Each arm of the drone ends in a motor that hits the ground first. Design the bumper and landing foot for that end. One design must serve all four arms, 1,200 a year. Datum: motor axis, with x outboard along the arm.

The arm is 6 mm thick. It is 21 wide at x 6.5 and about 9.3 at x 18.8, and ends in a rounded tip at x 22.6. A window in it, up to 6.2 wide, runs from x 8 to 17. The motor stands on top and is up to 35 mm across. Its M3 threads lie on 16 or 19 mm circles at 45 degrees to the arm. The two outboard screws are M3 x 12 with heads up to 5.7 across. They pass through your part and may enter the motor 3.5 mm at most. The shaft end must stay open below.

Screw heads under the body hang 4.65 mm below the arms and must stay off the ground. Before the motor is fitted, the part has to stay on by itself.

I make it a soft shoe that slides onto the tip, moulded in TPU. The sole is 6 mm thick, which keeps the body's screw heads 1.35 mm off the ground.

Between sole and lip there is 5.7 mm for a 6 mm arm, so the shoe pinches the tip. A nib on the sole climbs a ramp of 11 degrees to 0.7 mm and drops into the arm's window. That holds the shoe until the motor is on.

The two outboard screws then clamp it. Their heads are sunk into slots 5.8 mm wide, above which a 3.3 mm seat remains. Squeezed to 3 mm, it lets an M3 x 12 enter the motor by 12 − 6 − 3 = 3 mm. The slots cover both bolt circles.

Nothing hard stops that squeeze: at a seat of 2.5 mm the screw is already 3.5 mm into the motor, and one tightened as on metal goes deeper, towards the windings. So the builder must put thread-lock on the two outboard screws and stop 0.3 / 0.5 = 0.6 of a turn after the head touches the seat.

The toe rises 3.4 mm above the arm, at a radius of 17.8 mm, which clears a 35 mm motor by 0.3. The shoe ends beside the shaft, and a 7.5 mm slot keeps that open.

The part in FreeCAD (millimetres):

```python
"""Motor guard. A shoe under the outer half of the motor pad. Pushed onto the arm's tip, it pinches this between sole and lip,
and a nib keeps it there until the two outer motor screws clamp it."""

import math
import FreeCAD as App
import Part
from FreeCAD import Vector

MOTOR_X = 117.5
FRONT_SWEEP = 15.8
ARM_T = 6
ARM_Z = 6  # the guards' soles stand on the floor
SANDWICH_Z = ARM_Z + ARM_T
M3_CLEAR = 3.2
PINCH = 0.3
ARM_HALF = 6.4
MOTOR_CIRCLES = (16, 19)  # M3 bolt circles of 22xx and 28xx motors
SHAFT_HOLE = 7.5
OUTER_SLOTS = (45, -45)
ARM_TIP = [(-13.2, ARM_HALF, 7), (-7, 11.4, 3.7), (0, 7.4, 3), (6.5, 11.3, 3.7), (10.4, 8.5, 6), (18.8, 4.9, 10), (23.6, 0, 2.5)]
TIP_WINDOW = [(7.2, 0, 1.5), (10.8, 3.3, 3), (17, 2.2, 2)]
ROOT_GAP, ROOT_R = 0.05, 1  # left and right roots butt on the centre line
GUARD_ROWS = [
    (0, [(19.8, 0), (18.2, 2.8), (13.2, 7.4), (6.8, 10.9), (1.5, 9.2), (-2.6, 4.6), (-4.2, 0)]),
    (3, [(22.6, 0), (20.6, 3.6), (14.6, 7.5), (6.8, 11.1), (1, 9.4), (-3.5, 5.1), (-5.2, 0)]),
    (ARM_Z, [(24.2, 0), (22, 4.1), (15.4, 8.1), (6.8, 11.1), (0.8, 9.4), (-4, 5.2), (-5.8, 0)]),
    (SANDWICH_Z, [(24.9, 0), (22.5, 4.4), (15.7, 8.4), (6.8, 11.1), (0.8, 9.4), (-4, 5.2), (-5.8, 0)]),
    (15.4, [(23.2, 0), (21.1, 4), (15.3, 8.3), (6.8, 10.9), (0.8, 9.2), (-4, 5), (-5.8, 0)]),
]
TOE_X, TOE_R = 16, 17.8  # clear of a motor bell of 34 to 35
TOE_LEAD = 1.5  # the ramp under the lip
SOLE_NIB = [(12, ARM_Z), (15.5, ARM_Z + 0.7), (TOE_R, ARM_Z + 0.7), (TOE_R, ARM_Z)]  # a ramp of 11 degrees that drops into the tip's window
HEEL_X, HEEL_RAKE = -2, 25  # the shoe runs out beside the motor's shaft, and is open under it
MOTOR_SCREW_L, MOTOR_SCREW_IN = 12, 3  # the builder's M3 x 12 through the guard and M3 x 9 inside stop short of a 2806.5 motor's windings
HEAD_ROOM, HEAD_SEAT_T = 5.8, MOTOR_SCREW_L - MOTOR_SCREW_IN - ARM_T + PINCH  # the outer screws' heads squeeze this seat


def about_x(half):
    return [*half, *[(x, -y, *rest) for x, y, *rest in reversed(half) if y]]


def profile(corners):
    """A closed outline through corners (u, v, radius)."""
    points = [Vector(u, v, 0) for u, v, _ in corners]
    arcs = []
    for i, (_, _, radius) in enumerate(corners):
        corner = points[i]
        back = (points[i - 1] - corner).normalize()
        ahead = (points[(i + 1) % len(points)] - corner).normalize()
        half_angle = back.getAngle(ahead) / 2
        reach = radius / math.tan(half_angle)
        middle = (back + ahead).normalize() * (radius / math.sin(half_angle) - radius)
        arcs.append((corner + back * reach, corner + middle, corner + ahead * reach))
    edges = []
    for i, arc in enumerate(arcs):
        edges.append(Part.LineSegment(arcs[i - 1][2], arc[0]).toShape())
        edges.append(Part.Arc(*arc).toShape())
    return Part.Face(Part.Wire(edges))


def prism(face, start, end):
    """A flat profile, drawn up from start to end."""
    return face.translated(Vector(0, 0, start)).extrude(Vector(0, 0, end - start))


def slot(start, end, width, height):
    """A slot between two arc centres, up from the floor."""
    along = (end - start).normalize() * (width / 2)
    side = Vector(-along.y, along.x, 0)
    outline = Part.Wire([
        Part.LineSegment(start - side, end - side).toShape(),
        Part.Arc(end - side, end + along, end + side).toShape(),
        Part.LineSegment(end + side, start + side).toShape(),
        Part.Arc(start + side, start - along, start - side).toShape(),
    ])
    return Part.Face(outline).extrude(Vector(0, 0, height))


def motor_slots(width, angles, height):
    inner, outer = MOTOR_CIRCLES
    slots = []
    for angle in angles:
        outward = Vector(math.cos(math.radians(angle)), math.sin(math.radians(angle)), 0)
        slots.append(slot(outward * (inner / 2), outward * (outer / 2), width, height))
    return slots


def arm_outline(sweep):
    sweep = math.radians(sweep)
    root = (MOTOR_X - ROOT_GAP) / math.cos(sweep)
    mitre = ARM_HALF * math.tan(sweep)
    return profile([(mitre - root, ARM_HALF, ROOT_R), *about_x(ARM_TIP), (-mitre - root, -ARM_HALF, ROOT_R)])


def guard_row(z, half):
    """A smooth closed outline that starts and ends at the heel."""
    spline = Part.BSplineCurve()
    spline.interpolate(
        Points=[Vector(x, y, z) for x, y in half],
        InitialTangent=Vector(0, 1, 0),
        FinalTangent=Vector(0, -1, 0),
    )
    # the two halves meet tangentially at the toe, so a double knot without a pole of its own joins them
    poles = spline.getPoles()[1:]
    knots = spline.getKnots()
    mults = spline.getMultiplicities()[1:]
    outline = Part.BSplineCurve()
    outline.buildFromPolesMultsKnots(
        [Vector(p.x, -p.y, p.z) for p in reversed(poles)] + list(poles),
        list(reversed(mults)) + [2] + list(mults),
        [2 * knots[0] - k for k in reversed(knots[1:])] + list(knots),
        False,
        3,
    )
    return Part.Wire([outline.toShape()])


lip = SANDWICH_Z - PINCH
guard = Part.makeLoft([guard_row(z, half) for z, half in GUARD_ROWS], True, False, False, 8)

# the raked heel
size = 80
ahead_of_heel = Part.makeBox(size, size, size, Vector(0, -size / 2, -size / 2))
ahead_of_heel.Placement = App.Placement(Vector(HEEL_X, 0, ARM_Z), App.Rotation(Vector(0, 1, 0), -HEEL_RAKE))
guard = guard.common(ahead_of_heel)

# room for the motor
bell = Part.makeBox(2 * TOE_X, 2 * TOE_X, 2 * ARM_T, Vector(-TOE_X, -TOE_X, ARM_Z))
bell = bell.fuse(Part.makeCylinder(TOE_R, 2 * ARM_T, Vector(0, 0, ARM_Z))).removeSplitter()
guard = guard.cut(bell)

# the arm's pocket, and the ramp under the lip
arm = arm_outline(FRONT_SWEEP)
guard = guard.cut(prism(arm, ARM_Z, lip))
ramp = Part.makeCone(TOE_R + TOE_LEAD, TOE_R - TOE_LEAD, 4 * PINCH, Vector(0, 0, lip))
guard = guard.cut(prism(arm, lip, lip + ARM_T).common(ramp)).removeSplitter()

# the nib
nib = Part.Face(Part.makePolygon([Vector(x, -ARM_HALF, z) for x, z in SOLE_NIB + SOLE_NIB[:1]]))
nib = nib.extrude(Vector(0, 2 * ARM_HALF, 0))
nib = nib.common(prism(profile(about_x(TIP_WINDOW)), ARM_Z, ARM_Z + ARM_T))
guard = guard.fuse(nib).removeSplitter()

# the shaft's opening and the outer screws
guard = guard.cut(slot(Vector(2 * HEEL_X, 0, 0), Vector(0, 0, 0), SHAFT_HOLE, ARM_Z))
for width, height in ((M3_CLEAR, ARM_Z), (HEAD_ROOM, ARM_Z - HEAD_SEAT_T)):
    for screw_slot in motor_slots(width, OUTER_SLOTS, height):
        guard = guard.cut(screw_slot)

result = guard.removeSplitter()
Part.show(result)
```
